Each controller needs a plate with its name, serial number, supply rating and fuse value, readable where the cables plug in. It goes on the flat, black anodised end cap. The free area there is 90 mm wide and runs from 2 to 25 mm above the cap's lower edge; above it are sockets and a nut that a spanner must reach. The surface is wiped with isopropanol and water and can reach 80 °C. It must stay on for the life of the unit without lifting at the edges. 400 a year, each with its own serial number.

Wiping and an 80 °C surface rule out paper, so this is self-adhesive polyester film, 0.1 mm thick. It measures 50 x 20 mm. In the 23 mm free height that leaves 3 mm in all, so the label stays clear of the nut above, and the width is ample for four short lines.

The corners have 2 mm radii, because a square corner is where a cloth starts to lift a label. The outline is laser-cut, which needs no die for a run of 400.

The part in CadQuery (millimetres):

```python
"""Rating label."""

import cadquery as cq

LABEL_W = 50
LABEL_H = 20
LABEL_T = 0.1
LABEL_R = 2

label = (
    cq.Workplane("XY")
    .box(LABEL_W, LABEL_H, LABEL_T, centered=(True, True, False))
    .edges("|Z")
    .fillet(LABEL_R)
)

result = label
```
